At each end of a rail carriage, this part turns 3.175 mm balls from the loaded rows (5.4 and 10.4 mm above the carriage's underside, 7.4 out from the rail's centre) into return bores (3.85 and 11.95 up, 13.2 out), and spreads grease to all four turns; 600,000 a year. It sits on the steel body by 2 mm holes (16 up, 14 out), under M2 screws (7.9 up, 11.5 out), and clears the grooved 15 mm rail, whose top is 10.7 up. It also takes a separate inner wall for each pair of turns, with a 1.55 mm peg 14.2 out; an M4 grease fitting 15.7 up, entering 3.7 mm; an 8 x 1 mm retainer tab, top at 12.8, 2 long; two dovetail tails 9.4 out, 1.8 wide at their underside, 1 up, with rubber strips below; and a flat seal plate outside, all within 34 mm width and below 23.7.

The balls slide round the turns and the shape is intricate, so this is moulded acetal. A closed turn would not draw, so I mould only the outer walls, 3.4 mm wide and open toward the body, and leave seats for the separate inner walls. Beside each mouth the turn's wall and the rib lift the balls, and ridges reaching into the rail's grooves lead them on as scoops. The outside, the rail's channel and the outer pockets have 0.6 degree of draft.

Two 1.9 mm pins locate the cap in the body's 2 mm holes. Grease runs from the port along a groove 1.2 mm wide and 0.8 mm deep in the inner face, which the steel closes, and down to each pair of turns. The port is cored small, then drilled and tapped M4. One top and two side recesses stop about 0.8 mm short of the grease passages, as spare inlets to pierce when needed; these take three slides. Pockets under the seal plate keep the walls even. At 33 mm wide, the cap stays behind the body's sides.

The part in CadQuery (millimetres):

```python
"""End cap."""

from math import cos, radians, sin, tan
import cadquery as cq

RAIL_W, RAIL_H, BED_GAP = 15, 15, 4.3
RAIL_TOP = RAIL_H - BED_GAP
RAIL_LAND, RAIL_SHOULDER, WAIST_R = 1.8, 0.7, 2  # 45 degree flanks run from land and shoulder into a waist of 10.4
RAIL_GAP = 0.2  # rib, caps and retainers clear the rail by this
BALL_D, GROOVE_R, CONTACT_ANGLE = 3.175, 1.635, 45  # balls a few microns oversize give the preload; they are drawn nominal
ROW_X, ROW_Y, ROW_MID = 7.4, 2.5, 7.9  # the loaded rows lie ROW_Y above and below ROW_MID
TRACK_D, TURN_R, TURN_TILT = 3.4, 3, 15  # return bores and U-turns
REBATE_H = 1.9
SCREW_X = 11.5
SCREW_CLEAR = 2.2
PIN_X = 14
PIN_Y = 16
PIN_D = 1.9
PIN_L = 1.8
PEG_HOLE = 1.5
LEAD_IN = 0.2
CAP_W, CAP_BOTTOM, CAP_TOP, CAP_L, CAP_CHAMFER, CAP_FOOT_CHAMFER = 33, 0.7, 19.4, 8, 1, 0.8
DRAFT, FIT = 0.6, 0.1  # FIT: play a side of mouldings in their seats
PORT_Y = 15.7
PORT_D = 4
SIDE_PORT_Y, SIDE_PORT_Z, SIDE_PORT_D, SIDE_PORT_DEPTH = 16, 4.8, 3, 3
TOP_PORT_Z, TOP_PORT_D, TOP_PORT_DEPTH, DIMPLE_D, DIMPLE_DEPTH = 3.7, 5.4, 0.6, 1, 0.3
PANEL_Y, PANEL_Z, PANEL_H, PANEL_W, PANEL_DEPTH = 7.5, 4, 9, 2.6, 0.25
DUCT_W, DUCT_DEPTH, WELL_X, WELL_D, WELL_DEPTH = 1.2, 0.8, 11.9, 1.6, 5.5  # grease ducts
SCOOP_Y, SCOOP_Z0, SCOOP_Z1 = 3, 2.4, 3.2  # mouths of the turns: half height, and the slanted tips of the scoops
RIB_X, SEAT_LAP = 8.6, 0.3  # a guide's seat begins behind the cap's own rib, and reaches SEAT_LAP into its turns
CORINGS = [(6.8, 16.1, 6.8, 4.2, 6), (5.7, 13.6, 4, 3.2, 3.6), (12.2, 12, 6, 2.4, 2.2), (12.2, 4.1, 6, 2.4, 2.2),
           (14.4, ROW_MID, 1.6, 3.6, 2.8)]  # x, y, width, height, depth
CORING_R, CORING_FLOOR_R = 0.7, 0.5
WEB_T = 2.2
WEB_X1 = 13.4
EAR_X = 14.2
EAR_W = 2
EAR_HOLE_DEPTH = 1.9
TAB_L = 2
TAB_W = 8
TAB_T = 1
UPPER_TOP = 12.8
FLANGE_Y = 1
TAIL_X, TAIL_W, TAIL_ANGLE = 9.4, 1.8, 30  # a lower retainer's dovetails; TAIL_W at their underside
END_PLAY = 0.25  # room at each end for the retainers to grow when warm
STRIP_X1 = 10.1
RAIL_SIDE, WAIST_Y = RAIL_W / 2, (RAIL_SHOULDER + ROW_MID - RAIL_LAND / 2) / 2
GROOVE_SHIFT = GROOVE_R - BALL_D / 2  # a groove's centre lies this far from the ball's, along the contact line
SIDES = [cq.Location((0, ROW_MID, 0), (0, 0, 1), angle) for angle in (0, 180)]
SIDE_TURNS = [cq.Location((ROW_X, s * ROW_Y, 0), (0, 0, 1), s * TURN_TILT) * cq.Location((TURN_R, 0, 0))
              for s in (1, -1)]
TURNS = [side * turn for side in SIDES for turn in SIDE_TURNS]
SCREWS = [(s * SCREW_X, ROW_MID) for s in (1, -1)]
PINS = [(s * PIN_X, PIN_Y) for s in (1, -1)]
LEAN = CAP_L * tan(radians(DRAFT))


def rows(shift=0):
    """Centres of the four loaded rows, moved outward along their contact lines."""
    x, y = ROW_X + shift * cos(radians(CONTACT_ANGLE)), ROW_Y + shift * sin(radians(CONTACT_ANGLE))
    return [(sx * x, ROW_MID + sy * y) for sx in (1, -1) for sy in (1, -1)]


def symmetric(half):
    """A closed outline from the corners of its right half, which run upward."""
    return [*half, *[(-x, y) for x, y in reversed(half)]]


def rail_corners(gap):
    """Corners of the rail's section without its grooves, grown by gap."""
    side, top, mitre = RAIL_SIDE + gap, RAIL_TOP + gap, gap * tan(radians(22.5))
    shoulder, under, over = RAIL_SHOULDER + mitre, ROW_MID - RAIL_LAND / 2 - mitre, ROW_MID + RAIL_LAND / 2 + mitre
    return symmetric([(side, -BED_GAP), (side, shoulder), (side - (under - shoulder) / 2, WAIST_Y),
                      (side, under), (side, over), (side - top + over, top)])


def rail_hull(gap):
    hull = cq.Wire.makePolygon([cq.Vector(x, y) for x, y in rail_corners(gap)], close=True)
    waist = [v for v in hull.Vertices() if abs(v.Y - WAIST_Y) < FIT]
    return hull.fillet2D(WAIST_R - gap, waist)


def cap_outline():
    """Corners of the cap's outline."""
    x, y0, y1 = CAP_W / 2, CAP_BOTTOM, CAP_TOP
    return symmetric([(x - CAP_FOOT_CHAMFER, y0), (x, y0 + CAP_FOOT_CHAMFER), (x, y1 - CAP_CHAMFER), (x - CAP_CHAMFER, y1)])


def cap_channel():
    """The rail's room in the cap; the ridges left in its grooves become the scoops."""
    wide, narrow = RAIL_GAP + LEAN / 2, RAIL_GAP - LEAN / 2
    hulls = [rail_hull(wide), rail_hull(narrow).moved(cq.Location((0, 0, CAP_L)))]
    channel = cq.Workplane(obj=cq.Solid.makeLoft(hulls, True))
    for x, y in rows(GROOVE_SHIFT):
        channel = channel.cut(cq.Solid.makeCone(GROOVE_R - wide, GROOVE_R - narrow, CAP_L, cq.Vector(x, y, 0)))
    # Only the scoops' thin ends are cut back. Beside each mouth the turn's wall and the rib stay whole:
    # they keep the balls in, and lift each one on two points into the curve before it reaches the scoop
    mouths = (
        cq.Workplane("YZ", origin=(0, ROW_MID, 0))
        .polyline(symmetric([(SCOOP_Y, 0), (SCOOP_Y, SCOOP_Z0), (RAIL_LAND / 2, SCOOP_Z1)]))
        .close()
        .extrude(RAIL_SIDE + wide, both=True)
    )
    return channel.union(mouths)


def tail_seat():
    """A tapered dovetail under the cap, which takes a lower retainer's tail without play"""
    half = [(TAIL_W / 2 + (y - FLANGE_Y) * tan(radians(TAIL_ANGLE)), y) for y in (0, REBATE_H + LEAN)]
    return (
        cq.Workplane(origin=(TAIL_X, 0, -END_PLAY))
        .polyline(symmetric(half))
        .close()
        .extrude(END_PLAY + CAP_L, taper=DRAFT)
    )


def cap_coring():
    """Pockets under the end seal that keep the cap's walls even"""
    pockets = cq.Workplane()
    for x, y, width, height, depth in CORINGS:
        pocket = (
            cq.Workplane(origin=(x, y, CAP_L))
            .placeSketch(cq.Sketch().rect(width, height).vertices().fillet(CORING_R))
            .extrude(-depth, taper=DRAFT)
            .faces("<Z")
            .edges()
            .fillet(CORING_FLOOR_R)
        )
        pockets = pockets.union(pocket)
    return pockets.mirror("YZ", union=True)


def spare_inlets(reach=CAP_L):
    """Right, left and top inlet, closed until they are pierced; under each side inlet lies a sunk panel."""
    port = (
        cq.Workplane("YZ", origin=(CAP_W / 2 - SIDE_PORT_DEPTH, SIDE_PORT_Y, SIDE_PORT_Z))
        .circle(SIDE_PORT_D / 2)
        .extrude(SIDE_PORT_DEPTH + reach)
    )
    panel = (
        cq.Workplane("YZ", origin=(CAP_W / 2 - PANEL_DEPTH, PANEL_Y, PANEL_Z))
        .rect(PANEL_H, PANEL_W)
        .extrude(PANEL_DEPTH + reach)
    )
    side = port.union(panel)
    top = cq.Workplane()
    for diameter, depth in ((TOP_PORT_D, TOP_PORT_DEPTH), (DIMPLE_D, TOP_PORT_DEPTH + DIMPLE_DEPTH)):
        top = top.union(
            cq.Workplane("ZX", origin=(0, CAP_TOP - depth, TOP_PORT_Z)).circle(diameter / 2).extrude(depth + reach)
        )
    return [side, side.mirror("YZ"), top]


def turn_pocket():
    """Outer wall of one U-turn; its inner half is left open for the turn guide"""
    return (
        cq.Workplane()
        .moveTo(0, -TRACK_D / 2)
        .lineTo(TURN_R, -TRACK_D / 2)
        .threePointArc((TURN_R + TRACK_D / 2, 0), (TURN_R, TRACK_D / 2))
        .lineTo(0, TRACK_D / 2)
        .close()
        .revolve(180, (0, 0, 0), (0, -1, 0))
    )


def web_outline(x0, x1, beside):
    """Corners of the wedge between the two turns of one side, beside away from their middle planes."""
    y0, y1 = (ROW_Y + (x - ROW_X) * tan(radians(TURN_TILT)) - beside / cos(radians(TURN_TILT)) for x in (x0, x1))
    return [(x0, -y0), (x1, -y1), (x1, y1), (x0, y0)]


def guide_web(x0, play, beside):
    """The web of a turn guide with the ear for its peg, or, with play, its seat."""
    ear = cq.Workplane().center(EAR_X, 0).rect(EAR_W + 2 * play, EAR_W + 2 * play).extrude(WEB_T)
    return cq.Workplane().polyline(web_outline(x0, WEB_X1 + play, beside)).close().extrude(WEB_T).union(ear)


feed_x = (SIDE_TURNS[0] * cq.Location((0, TRACK_D / 2, 0))).toTuple()[0][0]
feed_l = PORT_Y - ROW_MID - ROW_Y - TRACK_D / 2

cap = (
    cq.Workplane()
    .polyline(cap_outline())
    .close()
    .extrude(CAP_L, taper=DRAFT)
    .cut(cap_channel())
    .cut(cap_coring())
)

# U-turns and seats of the turn guides
for turn in TURNS:
    cap = cap.cut(turn_pocket().val().moved(turn))
for side in SIDES:
    cap = cap.cut(guide_web(RIB_X, FIT, TRACK_D / 2 - SEAT_LAP).val().moved(side))
cap = (
    cap.pushPoints([(EAR_X, ROW_MID), (-EAR_X, ROW_MID)])
    .circle(PEG_HOLE / 2)
    .cutBlind(WEB_T + EAR_HOLE_DEPTH)
)

# Seats of the retainers
cap = (
    cap.pushPoints([(0, UPPER_TOP - TAB_T / 2)])
    .rect(TAB_W + 2 * FIT, TAB_T + 2 * FIT)
    .cutBlind(TAB_L + END_PLAY + FIT)
    .cut(tail_seat())
    .cut(tail_seat().translate((-2 * TAIL_X, 0, 0)))
)

# Room for the bottom seals
cap = cap.cut(
    cq.Workplane()
    .center(0, (FLANGE_Y + LEAN) / 2)
    .rect(2 * (STRIP_X1 + 2 * RAIL_GAP), FLANGE_Y + LEAN)
    .extrude(CAP_L, taper=DRAFT)
)

# Grease ducts from the port to both turn guides, and wells behind the side ports
cap = (
    cap.pushPoints([(0, PORT_Y)])
    .slot2D(2 * WELL_X + DUCT_W, DUCT_W)
    .cutBlind(DUCT_DEPTH)
    .pushPoints([(feed_x, PORT_Y - feed_l / 2), (-feed_x, PORT_Y - feed_l / 2)])
    .rect(DUCT_W, feed_l)
    .cutBlind(DUCT_DEPTH)
    .pushPoints([(WELL_X, PORT_Y), (-WELL_X, PORT_Y)])
    .circle(WELL_D / 2)
    .cutBlind(WELL_DEPTH)
)

pegs = cq.Workplane().pushPoints(PINS).circle(PIN_D / 2).extrude(-PIN_L).faces("<Z").edges().chamfer(LEAD_IN)
cap = (
    cap.union(pegs)
    .pushPoints(SCREWS)
    .circle(SCREW_CLEAR / 2)
    .cutBlind(CAP_L)
    .pushPoints([(0, PORT_Y)])
    .circle(PORT_D / 2)
    .cutBlind(CAP_L)
)
for inlet in spare_inlets():
    cap = cap.cut(inlet)

result = cap
```
